We need the near cheek of a robot's forked lower arm, 3,000 a year. It closes the fork after the elbow is in place. Datum: shoulder axis at the arm's mid-plane; x toward the elbow axis at x 345, y rearward, z outward through this cheek.

It bolts to the arm's box at z 59, with M6 threads at (122, 8), (122, 73), (205, 8), (205, 73), (171, 6) and (169, 72). It holds a 116 × 8 mm bearing at the shoulder and a 65 × 7 one at the elbow, both ending at z 73, each with a 4 mm lip seal inboard. The turret and elbow turn at z 58. Each bearing may see 1.2 kN radially. The bearings must line up with the far cheek's.

A cover lands at z 92, with M4 screws at (42, −38), (−7, 56), (156, −3), (156, 84), (295, −23) and (332, 51). A wiring harness lies inside, passes both bearings and branches into the box near (197, 40). At the elbow it runs through a 46 mm drum, which turns with the elbow and reaches out to z 107. Coolant outside, air from 0 to 45 °C, and motors that warm the arm further.

Everything here opens toward one side or the other, so a pan without undercuts will do. I cast it in A356 in a metal die with no core, heat treat it to T6 and mill it from both sides.

The floor is 5 mm thick, from z 60 to 65, and leaves 2 mm to the turning parts. Round each bearing a hub rises to z 77, which puts metal behind the outer ring. Bearing and seal share one bore, so one cut makes both concentric. The bores are 0.03 mm under the bearings' size, as aluminium grows more than steel when it warms. At nominal size that lasts to about 69 °C at the elbow, but only to 47 °C at the shoulder, which is too little beside motors in air of 45 °C: at 60 °C the shoulder's bore is 0.014 mm loose. Nor is the elbow safe once tolerances count: a bore 0.0095 mm over its size, the limit of JS6, and a bearing 0.013 mm under leave 0.0075 mm, which is gone at 32 °C. Both bearings are therefore bonded in with a high-strength retaining compound, which holds some 25 MPa in shear on steel. Where a bore outgrows its ring, the bond pulls the thin ring along. The elbow's asks the most: at 60 °C and the loosest sizes its bore outgrows it by 0.017 mm, which puts 56 MPa into a wall of about 2.4 mm, and 4 MPa on the bond. Even if aluminium left a third of the compound's strength, that would be twice enough.

The compound goes onto the cold ring, and the cheek is warmed to 100 °C. Even the tightest bore is then 0.07 mm wider than its ring, which drops in without wiping the compound off. The seals follow when the cheek has cooled. The price is that a worn bearing is renewed together with the cheek, as the 250 °C or so that frees such a compound would undo the T6.

The six bolt holes are 6.6 mm for M6. That play lets the bearings find their own line before the screws are tightened. The flange under the heads is 9 mm thick. Six posts carry the cover's threads, three lower bosses take cable ties, and a 32 × 46 mm window lets the harness branch into the box.

The part in CadQuery (millimetres):

```python
"""Arm support. Here z runs opposite to the brief's, so the cheek lies at negative z, from -59 to -92. J2 is the shoulder, J3 the elbow."""

import math
import cadquery as cq


def polar(radius, angle):
    return radius * math.cos(math.radians(angle)), radius * math.sin(math.radians(angle))


def grid(xs, ys):
    return [(x, y) for x in xs for y in ys]


LOWER_ARM = 345
WALL = 5.5
DRAFT, STOCK, CORNER, LEAD = 1.5, 1.5, 3, 0.5
WARM_TIGHT = 0.03  # interference of the bearings, which are also bonded in with retaining compound, as warmth uses it up
PITCH = {3: 0.5, 4: 0.7, 5: 0.8, 6: 1, 8: 1.25, 10: 1.5}
CLEAR = {3: 3.4, 4: 4.5, 5: 5.5, 6: 6.6}
TRUNNION_END = 73
J2_BEARING = (100, 116, 8)
J3_BEARING = (50, 65, 7)
ARM_OUTLINE = ((0, 0, 67), (124, -113, -100), (222, -163, -150), (LOWER_ARM, 0, 50), (203, -186, 280), (132, -286, 380))
ARM_SCREWS = [(42, -38), (-7, 56), (156, -3), (156, 84), (295, -23), (332, 51)]
ARM_HUBS = [([(0, 0)], 127), ([(LOWER_ARM, 0)], 97)]
CHEEK_IN = 60
CHEEK_FLOOR = 65
CHEEK_OUT = 92
BOX = (103, 224, -11, 92)  # from, to, front, rear
BOX_EASE = 4.5  # the box's front falls back by this much toward the shoulder, to clear a lug on the turret
BOX_END = 59
BOX_WINDOW = (32, 46)
BOX_SCREWS = [*grid((122, 205), (8, 73)), (171, 6), (169, 72)]  # tightened once both trunnion bearings have aligned the support
BOX_WINDOW_AT = (197, 40)
TIE_MOUNTS = [(140, 40), (166, 40)]
LOOP_MOUNT_AT = (270, 59)
LOOP_MOUNT_TOP = 82
SEAT_TOP = 69
DRUM = 46


def wrap(circles, inset=0):
    """The outline that runs anticlockwise round circles (x, y, radius); a negative radius is a hollow."""
    rounds = [(x, y, r - inset) for x, y, r in circles]
    normals = [math.degrees(math.atan2(by - ay, bx - ax) - math.acos((ra - rb) / math.hypot(bx - ax, by - ay)))
               for (ax, ay, ra), (bx, by, rb) in zip(rounds, rounds[1:] + rounds[:1])]
    outline = cq.Workplane("XY")
    for k, (x, y, radius) in enumerate(rounds):
        turn = (normals[k] - normals[k - 1]) % 360 - (360 if radius < 0 else 0)
        start, middle, end = [(x + dx, y + dy) for dx, dy in
                              (polar(radius, normals[k - 1] + turn * share) for share in (0, 0.5, 1))]
        outline = outline.lineTo(*start) if k else outline.moveTo(*start)
        outline = outline.threePointArc(middle, end)
    return outline.close()


def corners(x0, x1, y0, y1, radius):
    """The circles of a rounded rectangle, for wrap."""
    return ((x0 + radius, y0 + radius, radius), (x1 - radius, y0 + radius, radius), (x1 - radius, y1 - radius, radius), (x0 + radius, y1 - radius, radius))


def window(size, radius, at=(0, 0)):
    return corners(at[0] - size[0] / 2, at[0] + size[0] / 2, at[1] - size[1] / 2, at[1] + size[1] / 2, radius)


def box_outline():
    (x, y, radius), *others = corners(*BOX, 16)
    return [(x, y + BOX_EASE, radius), *others]


def pad(outline, start, end):
    """An outline raised from one height to another, with draft."""
    far = outline.offset2D(-abs(end - start) * math.tan(math.radians(DRAFT)), "intersection")[0]
    sections = [outline.moved(cq.Location((0, 0, start))), far.moved(cq.Location((0, 0, end)))]
    return cq.Workplane(obj=cq.Solid.makeLoft(sections))


def bosses(spots, d, start, end):
    """Round bosses with draft, or cast pockets when subtracted."""
    height = abs(end - start)
    tip = d / 2 - height * math.tan(math.radians(DRAFT))
    cone = cq.Solid.makeCone(d / 2, tip, height, cq.Vector(0, 0, 0), cq.Vector(0, 0, end - start))
    return cq.Workplane("XY", origin=(0, 0, start)).pushPoints(spots).eachpoint(lambda spot: cone.moved(spot), True)


def drilled(spots, d, start, end):
    return cq.Workplane("XY", origin=(0, 0, start)).pushPoints(spots).circle(d / 2).extrude(end - start)


def tapped(spots, d, start, end):
    """Blind threads, with a runout at the core diameter."""
    pitch = PITCH[d]
    return drilled(spots, d, start, end).pushPoints(spots).circle((d - pitch) / 2).extrude(end - start + 2 * pitch)


def hollow(floor, ledge, standing):
    """The pocket of the pan, down to a floor, round the hubs (spots, diameter) that stand in it."""
    area = cq.Sketch().face(wrap(ARM_OUTLINE, WALL - 0.5 + ledge + CORNER).val())
    for spots, d in standing:
        area = area.push(spots).circle(d / 2 + ledge + CORNER, mode="s")
    largest = max(area.reset().clean().faces().vals(), key=lambda face: face.Area())
    return pad(largest.outerWire().offset2D(CORNER)[0], -CHEEK_OUT - STOCK, -floor)


def bearing_seat(x, bearing):
    """The bore for a bearing, with its lead and the relief behind it."""
    r, relief = (bearing[1] - WARM_TIGHT) / 2, (bearing[1] - 5) / 2
    return (
        cq.Workplane("XZ", origin=(x, 0, 0))
        .polyline([
            (0, -CHEEK_IN),
            (r + LEAD, -CHEEK_IN),
            (r, -CHEEK_IN - LEAD),
            (r, -TRUNNION_END),
            (relief, -TRUNNION_END),
            (relief, -TRUNNION_END - 1),
            (0, -TRUNNION_END - 1),
        ])
        .close()
        .revolve(360, (0, 0, 0), (0, 1, 0))
    )


# The bowed pan; its hubs rise to the seam, or to a step below it
screw_hubs = [(ARM_SCREWS, 12)]
support = (
    pad(wrap(ARM_OUTLINE).val(), -CHEEK_OUT - STOCK, -CHEEK_IN)
    .faces(">Z").edges().fillet(4)
    .cut(hollow(TRUNNION_END + 4, 0, screw_hubs))
    .cut(hollow(CHEEK_FLOOR, 0.5, screw_hubs + ARM_HUBS))
)

# The rest of the casting
box_pad = (
    wrap(box_outline(), 2)
    .extrude(CHEEK_IN + 2 + STOCK - BOX_END, taper=DRAFT)
    .translate((0, 0, -CHEEK_IN - 2))
)
support = (
    support
    .union(box_pad)
    .union(bosses([*BOX_SCREWS, *TIE_MOUNTS], 16, 1 - CHEEK_FLOOR, -SEAT_TOP))
    .union(bosses([LOOP_MOUNT_AT], 14, 1 - CHEEK_FLOOR, -LOOP_MOUNT_TOP))
    .cut(bosses([(0, 0)], J2_BEARING[0] - 2, -CHEEK_IN, -TRUNNION_END - 5))
    .cut(bosses([(LOWER_ARM, 0)], DRUM + 5, -CHEEK_IN, -TRUNNION_END - 5))
    .cut(pad(wrap(window(BOX_WINDOW, 10, BOX_WINDOW_AT)).val(), -50, -CHEEK_FLOOR - 1))
)

# Machining from the seam side
support = (
    support
    .cut(cq.Workplane("XY", origin=(164, 14, -CHEEK_OUT)).rect(500, 200).extrude(-STOCK - 1))
    .cut(tapped(ARM_SCREWS, 4, -CHEEK_OUT, -CHEEK_OUT + 8.5))
    .cut(drilled(BOX_SCREWS, 12, -SEAT_TOP, -SEAT_TOP + 1))
    .cut(drilled(TIE_MOUNTS, 4, -SEAT_TOP, -BOX_END))
    .cut(tapped([LOOP_MOUNT_AT], 4, -LOOP_MOUNT_TOP, -LOOP_MOUNT_TOP + 9))
)

# Machining from the box side
support = (
    support
    .cut(cq.Workplane("XY", origin=(164, 40, -BOX_END)).rect(190, 140).extrude(STOCK + 1))
    .cut(drilled(BOX_SCREWS, CLEAR[6], -BOX_END, -SEAT_TOP))
    .cut(bearing_seat(0, J2_BEARING))
    .cut(bearing_seat(LOWER_ARM, J3_BEARING))
)

result = support
```
